Eight of these stand round the rim of a mobile robot's base, hold its top plate above its chassis plate and carry the outer shell; 2,400 are needed a year. Measured from the chassis plate's upper face and the robot's centre, the top plate's underside is 149 mm up, and the shell's inner wall is a cylinder of 262 mm radius. M4 screws come up through the 5 mm chassis plate at radii of 227.8 and 241.8 mm, one M4 countersunk screw comes down through the top plate at 241.8 mm, and two M4 screws come in through the shell 32 and 117 mm up. The load from above is about 350 N in all, and if the plates sit unevenly two posts may carry it. The air is damp.

All five screws arrive from outside, where no spanner reaches behind, so the post itself must hold the threads. A C of 4 mm S235 does this: laser cut, bent twice, tapped and zinc plated against the damp. Four millimetres give an M4 thread 5.7 turns.

The upright is 20 mm wide and flat, against a round wall. Its face stands at 261.8 mm, where its two edges just meet the 262 mm cylinder and the middle is 0.2 mm clear, so the screws pull the shell onto two lines without denting it.

Both feet are 42 mm long. The lower one takes two screws in line, which stop the post from turning; the upper one needs only one.

With 175 N on one post, 18 mm from the middle of the upright, the bending is 3.2 N m. On the 16 × 4 mm left beside a thread that is 74 MPa, a third of the steel's yield.

CAD program (build123d, mm):

```python
"""Shell post. z = 0 is the chassis plate's upper face; y = 0 is the face toward the shell, 261.8 mm from the robot's centre, which lies toward +y.

CHASSIS_Z, TOP_Z, FLOOR_Z and SHELL_SCREW_Z are heights above the ground.
"""

import math
from build123d import *

DOWN = (Align.CENTER, Align.CENTER, Align.MAX)
CHASSIS_Z = 81
CHASSIS_T = 5
TOP_Z = 235
FLOOR_Z = CHASSIS_Z + CHASSIS_T
POST_H = TOP_Z - FLOOR_Z
POST_T = 4
POST_W = 20
POST_FOOT = 42
POST_HOLES = (20, 34)
SHELL_SCREW_Z = (118, 203)


def around(angle, radius, z, tilt=0):
    """A seat on a round wall, so many degrees from the rear: its z points outward and its y up."""
    return Rot(0, 0, angle) * Pos(0, -radius, z) * Rot(90 - tilt, 0, 0)


FLIP = Rot(180, 0, 0)


def bent(points, thickness, radius, width):
    """A strip bent along points (y, z) of its middle, as wide as width along x."""
    path = [Vector(point) for point in points]
    normals = [(b - a).normalized().rotate(Axis.Z, 90) for a, b in zip(path, path[1:])]
    mitres = [(a + b) * (thickness / 2 / (1 + a.dot(b))) for a, b in zip(normals[:1] + normals, normals + normals[-1:])]
    with BuildPart() as strip:
        with BuildSketch(Plane.YZ) as section:
            Polygon(*[p - m for p, m in zip(path, mitres)], *[p + m for p, m in zip(path, mitres)][::-1], align=None)
            for point, mitre, a, b in zip(path[1:], mitres[1:], normals, normals[1:]):
                inward = mitre * math.copysign(1, a.cross(b).Z)
                fillet(section.vertices().sort_by_distance(point + inward)[0], radius)
                fillet(section.vertices().sort_by_distance(point - inward)[0], radius + thickness)
        extrude(amount=width / 2, both=True)
    return strip.part


POST_TAPS = [*[(Pos(0, hole) * FLIP, 4) for hole in POST_HOLES], (Pos(0, POST_HOLES[0], POST_H), 4), *[(around(0, 0, z - FLOOR_Z), 4) for z in SHELL_SCREW_Z]]

half = POST_T / 2
with BuildPart() as post:
    add(bent([(POST_FOOT, half), (half, half), (half, POST_H - half), (POST_FOOT, POST_H - half)], POST_T, POST_T, POST_W))
    for seat, size in POST_TAPS:
        with Locations(seat):
            Cylinder(size / 2, POST_T, align=DOWN, mode=Mode.SUBTRACT)

result = post.part
```
